- Carries the knife's tool block on the left-hand lift of a cutting head, and shields the lift's outer carriages from dust and fingers.
- Datum: lift's middle, front face of the saddle, height of the lower saddle screws.
- Saddle: 52 mm to either side, from z -41 to 61, with M5 threads at 47 mm to either side, z 0 and 48, and two 4 mm dowels at 34 mm, z 51.
- Tool block: its back face is 24 mm in front of the saddle. M6 threads at 2 and 34 mm outboard, z -66 and -34; 4 mm dowels at 18 mm outboard, same heights, standing out 8 mm. The block reaches 7 mm inboard.
- Load: 60 N of blade drag in any level direction, 150 mm below the datum and 80 mm in front.
- Outer carriages reach 46 mm outboard and lie 10 to 34 mm behind the saddle's face, the lower one from z -50 to 12, the upper one from z 12 to 73; the lift base begins 38 mm behind that face.
- Room: cover walls 60 mm outboard and 85 mm inboard; the top no higher than z 61.
- Moves at 250 mm/s, so mass counts. 150 a year.

Saddle and block lie 24 mm apart and partly above one another, so a solid plate of that thickness joins them directly. The drag makes 60 x 0.15 = 9 N m at the lower saddle screws, which leaves room to take metal out.

Two pockets from the back leave a 6 mm front wall. One lies between the saddle screws; the other is inboard of the tool block, so the block's own seat stays solid. Corners have an 8 mm radius for a stout cutter.

The block's M6 screws go in from behind, in 11 mm deep counterbores, before the slide meets the saddle. The M5 saddle screws go in from the front, so block and slide come off as one. Dowels locate both joints.

Outboard, a 4 mm skirt milled in one with the plate reaches 33 mm back beside the carriages from z -50 up, and stops 5 mm before the lift base. It begins 53 mm out, 1 mm clear of the saddle. A reach of only 6 mm below z 0 would save 16 g, but end 4 mm in front of the carriages and leave the lower outer one open to dust and fingers from z -50 to 0, 50 of its 61 mm. Below z -21, where the plate narrows, the skirt hangs down as a 4 mm tongue. The upper carriage's last 12 mm, above the z 61 limit, stays open for its oiler. Inboard, a 6 mm wing extends the front to 74 mm. The 5.5 mm hole in the wing and the two M3 threads beside the tool block are spare; nothing on this head uses them. The material is 6061-T6, anodised.

The model, in CadQuery:

```python
"""Left slide. Origin: on the lift's middle, at the saddle's front face and the slide's lower edge, 74 mm below the brief's datum.

Heights among the constants count from the blade's tip, 154 mm below the datum; the block's x count from the tool's axis, 27 mm outboard of the lift's middle.
"""

import cadquery as cq

SIDES = (-1, 1)
CLEAR = {2.5: 2.9, 3: 3.4, 4: 4.5, 5: 5.5, 6: 6.6, 8: 9}  # ISO 273 medium
COUNTERBORE = {3: 6.2, 4: 8, 5: 9.5, 6: 11, 8: 15}
LEAD_IN = 0.3
PRESS = 0.02  # a hole is reamed this much under a pin that is pressed in, and over one that locates
DOWEL, DOWEL_L = 4, 16  # ISO 2338
LIFT_X = 120
TOOL_X = 147
WINDOW_R = 8
SADDLE_W = 104
SLIDE_TOP = 215
SLIDE_Z, SLIDE_T, SLIDE_SINK, SLIDE_WALL = 80, 24, 7, 6
SLIDE_OUT, SLIDE_LEG_OUT, SLIDE_WING = 57, 43, 74  # from the lift's middle
SLIDE_SCREW_X = 47
SLIDE_SCREW_Z = (154, 202)
SLIDE_DOWEL_X = 34
SLIDE_DOWEL_Z = 205
SLIDE_LEG_TOP = 133  # the plate is narrower below
SKIRT_T, SKIRT_Z, SKIRT_REACH = 4, 104, 33  # it begins at the lower carriage's end; how far back it reaches
SLIDE_POCKETS = ((-40, 40, 131, 198), (-46, -8, 86, 125))
WING_HOLE = (-69, 89, 5.5)
SLIDE_TAP_X, SLIDE_TAP_Z = -11.5, (98, 115)  # M3, beside the tool block
BLOCK_SCREW_X, BLOCK_DOWEL_X, BLOCK_SCREW_Z, BLOCK_SCREW_SINK = (-25, 7), -9, (88, 120), 11


def slab(x0, x1, y0, y1, z0, z1):
    return cq.Workplane("XY").box(x1 - x0, y1 - y0, z1 - z0, centered=False).translate((x0, y0, z0))


def handed(part, side):
    """The right-hand piece, or its mirror image for the left."""
    return part if side > 0 else part.mirror("YZ")


side = -1

top, step = SLIDE_TOP - SLIDE_Z, SLIDE_LEG_TOP - SLIDE_Z
across = TOOL_X - LIFT_X

part = (
    cq.Workplane("XZ")
    .polyline([(-SLIDE_WING, 0), (SLIDE_LEG_OUT, 0), (SLIDE_LEG_OUT, step), (SLIDE_OUT, step), (SLIDE_OUT, top), (-SLIDE_WING, top)])
    .close()
    .extrude(SLIDE_T)
    .edges(cq.selectors.NearestToPointSelector((SLIDE_LEG_OUT, -SLIDE_T / 2, step)))
    .fillet(WINDOW_R)
    .cut(slab(-SLIDE_WING, -SADDLE_W / 2, SLIDE_WALL - SLIDE_T, 0, 0, top))
    .union(slab(SLIDE_OUT - SKIRT_T, SLIDE_OUT, 0, SKIRT_REACH, SKIRT_Z - SLIDE_Z, top))
)

for x0, x1, z0, z1 in SLIDE_POCKETS:
    pocket = slab(x0, x1, SLIDE_WALL - SLIDE_T, 0, z0 - SLIDE_Z, z1 - SLIDE_Z)
    part = part.cut(pocket.edges("|Y").fillet(WINDOW_R))

# from the back; this plane's axes are z and x
part = (
    part.copyWorkplane(cq.Workplane("ZX"))
    .pushPoints([(z - SLIDE_Z, across + x) for x in BLOCK_SCREW_X for z in BLOCK_SCREW_Z])
    .cboreHole(CLEAR[6], COUNTERBORE[6], BLOCK_SCREW_SINK, SLIDE_T)
)

# from the front
block_dowels = [(across + BLOCK_DOWEL_X, z - SLIDE_Z) for z in BLOCK_SCREW_Z]
reamed = DOWEL + PRESS
part = (
    part.copyWorkplane(cq.Workplane("XZ", origin=(0, -SLIDE_T, 0)))
    .pushPoints([(s * SLIDE_SCREW_X, z - SLIDE_Z) for s in SIDES for z in SLIDE_SCREW_Z])
    .cboreHole(CLEAR[5], COUNTERBORE[5], SLIDE_SINK, SLIDE_T)
    .pushPoints([(s * SLIDE_DOWEL_X, SLIDE_DOWEL_Z - SLIDE_Z) for s in SIDES])
    .cskHole(reamed, reamed + 2 * LEAD_IN, 90, SLIDE_T)
    # blind reamed holes, drilled a little deeper
    .pushPoints(block_dowels)
    .cskHole(reamed, reamed + 2 * LEAD_IN, 90, DOWEL_L / 2 + 1)
    .pushPoints(block_dowels)
    .hole(round(reamed - 0.2, 1), DOWEL_L / 2 + 2)
    .pushPoints([(WING_HOLE[0], WING_HOLE[1] - SLIDE_Z)])
    .hole(WING_HOLE[2], SLIDE_WALL)
    .pushPoints([(SLIDE_TAP_X, z - SLIDE_Z) for z in SLIDE_TAP_Z])
    .hole(3, SLIDE_WALL)
)

result = handed(part, side)
```
